This is the repeating member of a cable drag chain: 2,850,000 a year, pivots 18 mm apart. Members snap lengthwise into each other and into end brackets. Distances are from the middle plane, heights from the pivot line.

- **Front bracket:** 5.5 mm holes in ears whose inner faces are at 11.8; lead-in groove floors at 12.65, rising to 12.4 at the hole; a 20° stop tooth outside radius 5.2.
- **Rear bracket:** 5.3 mm pins, tips at 13.2, on R7.5 ears 10 to 11.6 out, notched outside radius 5.
- **Closing bar, on the bend's outside:** claw of 2.4 bore, 1.76 mouth and R2, 11.5 across, 6.25 out. Opposite, a hook 0.8 thick, back at 12.1, floor 6.7 out, barb tip at 10.8. Both are 2.8 wide.
- **Cables:** 20 x 10 passage.
- **Joint:** turns 0.35° to 60°, at the rear bracket from 6° past straight to 60°; carries 20 N and 0.3 Nm.

Dusty, ungreased, 0 to 60 °C.

The link is a U: two side plates and a fixed crossbar on the inside of the bend. It is injection moulded in PA6-GF30, so it draws off one core while slides form the ears.

Each plate is 3.5 mm thick and steps into a 1.6 mm inner ear with a pin and a 1.7 mm outer ear with a hole. The pin's leading half is ramped at 15° down to 12.5 mm, just low enough for the groove; its tall half snaps in by 0.8 mm. The pins sit 0.1 mm toward the outside of the bend, to take up play that would otherwise shift the 0.35° stop.

The crossbar is 9 mm wide. At 60° its corners come within 0.3 mm of the next one's, and 10 mm would collide.

For the bar, one plate has a 2.3 mm hinge pin in a notch, with two flats where core and slide meet. The other has a rail with a pocket and window behind it, where the hook can give.

CAD program (CadQuery, mm):

```python
"""Link, with z from the pivot line and +z toward the inside of the bend. The mould adds stock to the faces that set the camber: the pins' undersides and the straight stops."""

from math import asin, cos, degrees, radians, sin, sqrt, tan
import cadquery as cq

PITCH = 18
WIDTH, HEIGHT = 27, 15
PASSAGE_W, PASSAGE_H = 20, 10
BEND_R = 18
PLAY = 0.2  # running fits
DRAFT = 0.5
EDGE_R = 0.3
ROOT_R = 0.5  # inside corners of channel, stop notch and hook
INNER_EAR = 1.6
SEAM = 0.4  # between an ear and its neighbour's shoulder
HOLE_D = 5.5
PIN_SUNK = 0.3
PIN_RAMP = 15  # degrees, on the leading half of the tip
PIN_CATCH = 0.8  # how far the pin snaps out behind the lead-in groove
GROOVE_SLOPE = 3  # degrees
HUB_R = 5
TOOTH = 20  # degrees
CAMBER = 0.35  # degrees short of straight at which the stops meet, so that a free run arches
CROSSBAR_W = 9
CROSSBAR_R = 1.5
WINDOW_W, WINDOW_H, SILL_Z = 3, 2, -5.7
HINGE_D, HINGE_Z = 2.3, -6.25
CLAW_R = 2
ROOF_GAP = 0.15  # the notch's roof backs the claw under a thumb
SKIN = 0.8  # side plate outside the hook
HOOK_T = 0.8
BARB = 0.4
BARB_Z = -5
RAIL_TOP = -4.7
RAIL_NOSE_R, RAIL_EDGE_R = 0.8, 0.15  # the barb rides in over the nose, and out over the edge
RELEASE = 50
SWING = round(2 * degrees(asin(PITCH / 2 / BEND_R)))
TAPER = tan(radians(DRAFT))
EAR_R = HEIGHT / 2
SHOULDER_R = EAR_R + SEAM
SHOULDER_END = (PITCH - CROSSBAR_W) / 2
BAR_T = (HEIGHT - PASSAGE_H) / 2
Y_IN, Y_OUT = PASSAGE_W / 2, WIDTH / 2
Y_LAP = Y_IN + INNER_EAR
Y_TIP = Y_OUT - PIN_SUNK
WINDOW_TOP = SILL_Z + WINDOW_H
HINGE_Y, HINGE_FLAT = Y_OUT - CLAW_R, HINGE_D / 2 / sqrt(2)
ROOF_Z = HINGE_Z + CLAW_R + ROOF_GAP
HOOK_Y = Y_OUT - SKIN - PLAY - BARB
RAIL_Y = HOOK_Y - HOOK_T - PLAY / 2


def side(y):
    """A workplane parallel to the near side plate, y from the middle, facing outward."""
    return cq.Workplane("XZ", origin=(0, -y, 0))


def midway():
    """A workplane across the link, halfway between its pivots."""
    return cq.Workplane("YZ", origin=(PITCH / 2, 0, 0))


def polar(r, angle):
    return r * cos(radians(angle)), r * sin(radians(angle))


def sector(hub, start, end, corner_r, depth):
    """A wedge about the pivot, from the hub to beyond the ear."""
    return (
        side(0)
        .moveTo(*polar(hub, start))
        .lineTo(*polar(HEIGHT, start))
        .lineTo(*polar(HEIGHT, end))
        .lineTo(*polar(hub, end))
        .threePointArc(polar(hub, (start + end) / 2), polar(hub, start))
        .close()
        .extrude(depth)
        .faces("%CYLINDER")
        .edges("|Y")
        .fillet(corner_r)
    )


def ear_room(y, depth):
    """What the neighbour's ear sweeps; the shoulder lies toward +x, and slopes back for the full bend."""
    dx, dz = polar(SHOULDER_END, -SWING)
    shoulder = (
        side(y)
        .polyline([
            (SHOULDER_END, EAR_R), (-HEIGHT, EAR_R), (-HEIGHT, -EAR_R), (SHOULDER_END, -EAR_R), (SHOULDER_END, 0),
            (SHOULDER_END + dx, EAR_R + dz),
        ])
        .close()
        .extrude(depth)
    )
    return side(y).circle(SHOULDER_R).extrude(depth).union(shoulder)


def outer_ear_cut():
    """Taken from a full side plate, it leaves an outer ear with its lead-in groove and stop tooth."""
    lap = -Y_LAP - PLAY
    drafted = (
        cq.Workplane("XY")
        .polyline([(-HEIGHT, 0), (-HEIGHT, lap - HEIGHT * TAPER), (HEIGHT, lap + HEIGHT * TAPER), (HEIGHT, 0)])
        .close()
        .extrude(HEIGHT, both=True)
    )
    floor, slope = PIN_CATCH - Y_TIP, tan(radians(GROOVE_SLOPE))
    groove = (
        cq.Workplane("XY")
        .polyline([(0, -Y_IN), (-SHOULDER_R, -Y_IN), *[(x, floor + (x + HOLE_D / 2) * slope) for x in (-SHOULDER_R, 0)]])
        .close()
        .extrude(HOLE_D / 2, both=True)
    )
    return (
        ear_room(0, Y_OUT)
        .cut(sector(HUB_R + PLAY, -TOOTH / 2, TOOTH / 2, EDGE_R, Y_OUT))
        .intersect(drafted)
        .union(groove)
    )


def inner_ear_cut(least):
    """Taken from a full side plate, it leaves an inner ear whose notch stops the bend at least and at SWING degrees."""
    notch = sector(HUB_R, least - TOOTH / 2, SWING + TOOTH / 2, ROOT_R, Y_LAP)
    return ear_room(Y_LAP, Y_OUT - Y_LAP).mirror("YZ").union(notch)


def pivot_pin():
    """The near pin, ramped toward +x just enough to enter the groove; pull bears on its tall side, push on its low one."""
    ramp = (
        cq.Workplane("XY")
        .polyline([(0, -Y_TIP), (HOLE_D, -Y_TIP), (HOLE_D, -Y_TIP + HOLE_D * tan(radians(PIN_RAMP)))])
        .close()
        .extrude(HOLE_D, both=True)
    )
    pin = side(Y_LAP).circle((HOLE_D - PLAY) / 2).extrude(Y_TIP - Y_LAP).cut(ramp)
    # The pin sits low to take up its play, so that a run on its stops keeps its camber
    return pin.translate((0, 0, -PLAY / 2))


def channel(half, way):
    """The drafted room between two side plates, in the y-z plane, open toward way (+1 or -1) in z."""
    floor, mouth = -way * PASSAGE_H / 2, half + HEIGHT * TAPER
    corners = [(-half, floor), (half, floor), (mouth, floor + way * HEIGHT), (-mouth, floor + way * HEIGHT)]
    return cq.Workplane("YZ").polyline(corners).close()


def hinge_pin():
    """The bar's hinge pin; its two flats let the mould's core and slide draw"""
    return (
        midway()
        .center(HINGE_Y, HINGE_Z)
        .moveTo(-HINGE_FLAT, -HINGE_FLAT)
        .threePointArc((HINGE_FLAT, -HINGE_FLAT), (HINGE_FLAT, HINGE_FLAT))
        .lineTo(-HINGE_FLAT, HINGE_FLAT)
        .close()
        .extrude(WINDOW_W / 2, both=True)
    )


def latch_rail():
    """The rail that the bar's hook goes round, sloped where the barb lies on it"""
    bottom, ridge = HOOK_T + PLAY / 2 - EAR_R, RAIL_Y - (RAIL_TOP - BARB_Z) * tan(radians(RELEASE))
    return (
        midway()
        .polyline([(-RAIL_Y, bottom), (-Y_IN, bottom), (-Y_IN, RAIL_TOP), (-ridge, RAIL_TOP), (-RAIL_Y, BARB_Z)])
        .close()
        .extrude(WINDOW_W / 2, both=True)
        .faces("<Y").edges("<Z").fillet(RAIL_NOSE_R)
        .faces("<Y").edges(">Z").fillet(RAIL_EDGE_R)
    )


stock = 0

# Side plate: hole at the origin, pin one pitch on
link = (
    side(Y_IN)
    .center(PITCH / 2, 0)
    .slot2D(PITCH + HEIGHT, HEIGHT)
    .extrude(Y_OUT - Y_IN)
    .faces("<Y").edges().fillet(EDGE_R)
    .cut(outer_ear_cut())
    .cut(side(0).circle(HOLE_D / 2).extrude(WIDTH))
    .cut(inner_ear_cut(CAMBER + degrees(stock / EAR_R)).translate((PITCH, 0, 0)))
    .union(pivot_pin().translate((PITCH, 0, -stock)))
    .mirror("XZ", union=True)
)

# Bar seats: the rail crosses a pocket and window in the near plate, the hinge pin a notch in the far one
seats = (
    midway()
    .moveTo(SKIN - Y_OUT, -EAR_R)
    .rect(Y_OUT - SKIN, EAR_R + WINDOW_TOP, centered=False)
    .extrude(WINDOW_W / 2, both=True)
    .moveTo(0, -EAR_R)
    .rect(Y_OUT, EAR_R + ROOF_Z, centered=False)
    .extrude(WINDOW_W / 2, both=True)
    .moveTo(-Y_OUT, SILL_Z)
    .rect(Y_OUT, WINDOW_H, centered=False)
    .extrude(WINDOW_W / 2, both=True)
    .cut(latch_rail())
    .cut(hinge_pin())
)
link = link.cut(seats).cut(channel(Y_IN, -1).extrude(PITCH + EAR_R))

# Fixed crossbar, its flanks in line with the shoulders
top, bottom = CROSSBAR_W / 2, CROSSBAR_W / 2 - BAR_T / tan(radians(SWING))
crossbar = (
    side(0)
    .center(PITCH / 2, 0)
    .polyline([(-bottom, PASSAGE_H / 2), (bottom, PASSAGE_H / 2), (top, EAR_R), (-top, EAR_R)])
    .close()
    .extrude(Y_IN, both=True)
    .edges("|Y and <Z")
    .fillet(CROSSBAR_R)
)

# Its roots are rounded, since the side plates flex there
root_l = crossbar.faces("<Z").edges("|X").val().Length()
passage = (
    midway()
    .rect(PASSAGE_W, PASSAGE_H)
    .extrude(root_l / 2, both=True)
    .edges("|X")
    .fillet(ROOT_R)
)
roots = (
    midway()
    .center(0, (PASSAGE_H - ROOT_R) / 2)
    .rect(PASSAGE_W + INNER_EAR, ROOT_R)
    .extrude(root_l / 2, both=True)
    .cut(passage)
)

result = link.union(crossbar).union(roots)
```
